Please design the inlet body of a propane hose, 100,000 a year. All positions are from its front face.

- **Cylinder valve:** takes a rounded nose, at most 19 mm across, and seals on it with a rubber ring.
- **Sleeve and hand nut:** the sleeve bears on a shoulder at 10 mm. Both turn behind it, and have 13.1 mm bores.
- **Inside, loaded from the front:** a pressed probe, 9.03 mm, seated 6 mm deep; a sliding poppet, 7.7 mm; a pressed seat plug, 7.83 mm and 5 mm long, with its face at 16.4 mm.
- **Ferrule:** its face rests at 31.5 mm. Its neck, 7.4 mm inside and up to 2.95 mm long, is then closed to 6.4 mm to lock it.
- **Hose:** 6.4 mm bore, 13 mm outside, crimped on by the 25 mm long ferrule.

It carries propane at 24 bar and a 900 N pull. The passage must be at least 6 mm².

One piece of free-cutting brass, turned from bar, leaves no joint of its own that could leak to the air.

The nose is 18.8 mm across, rounded at 17 mm radius down to a 12 mm face. All valve bores open from the front and narrow inward: 9, 8 and 7.8 mm, then 4 mm through the tail. One chucking can therefore cut them in line. Short flares lead the pressed pieces in, and the one at the mouth also eases the nose's thin tip.

The 12.7 mm shank leaves 0.4 mm of play for sleeve and nut.

Behind it, a 3.15 mm groove takes the longest neck with 0.2 mm to spare. The 7.2 mm collar after it is 0.85 mm wide and bears 105 MPa at 900 N. Four 7.2 mm barbs follow, with their square faces against the pull. The tail's thinnest loaded section, 6.4 mm outside and 4 mm inside, carries 46 MPa.

CAD program (CadQuery, mm):

```python
"""Nipple."""

import cadquery as cq

EDGE = 0.3
NOSE_FACE_D = 12
NOSE_D = 18.8
NOSE_L = 10
NOSE_R = 17
NIPPLE_L = 31.5  # to the ferrule
SHANK_D = 12.7
SOCKET_D = 9
SOCKET_L = 6
CHAMBER_D = 8
PLUG_D = 7.8
FLARE, FLARE_L, STEP_L = 0.2, 2, 0.4  # lead-ins of socket and plug's bore; the flare also unloads the thin tip of the nose
POPPET_L = 9
POPPET_RIM_D = 6
POPPET_RIM_CHAMFER = 0.5
FOOT_H = 1
PLUG_L = 5
SEAT_D = 6.6
STROKE = 1.2
POPPET_AT = SOCKET_L + FOOT_H
PLUG_AT = POPPET_AT + POPPET_L + STROKE - (SEAT_D - POPPET_RIM_D) / 2 - POPPET_RIM_CHAMFER
TAIL_L, TAIL_BORE, TAIL_ROOT_D, BARB_D, COLLAR_L = 23, 4, 6.4, 7.2, 4
BARBS, BARB_LAND, BARB_GAP = 4, 0.4, 1.5
LOCK_W = 3.15  # groove for the ferrule's neck, which may come from the press 0.35 too long and still has 0.2 to spare
BARB_PITCH = (TAIL_L - COLLAR_L) / BARBS


def tail_outline(at):
    """Groove for the ferrule's neck, collar and barbs, from the shoulder at z = at to the tip."""
    points = [(TAIL_ROOT_D, at), (TAIL_ROOT_D, at + LOCK_W), (BARB_D, at + LOCK_W), (BARB_D, at + COLLAR_L)]
    for k in range(BARBS):
        z = at + COLLAR_L + k * BARB_PITCH
        points += [(TAIL_ROOT_D, z), (TAIL_ROOT_D, z + BARB_GAP), (BARB_D, z + BARB_GAP), (BARB_D, z + BARB_GAP + BARB_LAND)]
    return points + [(TAIL_ROOT_D - 2 * EDGE, at + TAIL_L)]


def valve_bore():
    """From the face of the nose: socket of the probe, chamber of the poppet, bore of the seat plug."""
    return [(SOCKET_D + FLARE, 0), (SOCKET_D, FLARE_L), (SOCKET_D, SOCKET_L), (CHAMBER_D + FLARE, SOCKET_L), (CHAMBER_D, SOCKET_L + STEP_L),
            (CHAMBER_D, PLUG_AT - STEP_L), (PLUG_D, PLUG_AT), (PLUG_D, PLUG_AT + PLUG_L)]


nipple = (
    cq.Workplane("XZ")
    .moveTo(NOSE_FACE_D / 2, 0)
    .radiusArc((NOSE_D / 2, NOSE_L), -NOSE_R)
    .polyline([(d / 2, z) for d, z in [
        (SHANK_D, NOSE_L), (SHANK_D, NIPPLE_L - EDGE), (SHANK_D - 2 * EDGE, NIPPLE_L), *tail_outline(NIPPLE_L),
        (TAIL_BORE, NIPPLE_L + TAIL_L), (TAIL_BORE, PLUG_AT + PLUG_L), *reversed(valve_bore())]], includeCurrent=True)
    .close()
    .revolve(360, (0, 0, 0), (0, 1, 0))
)

result = nipple
```
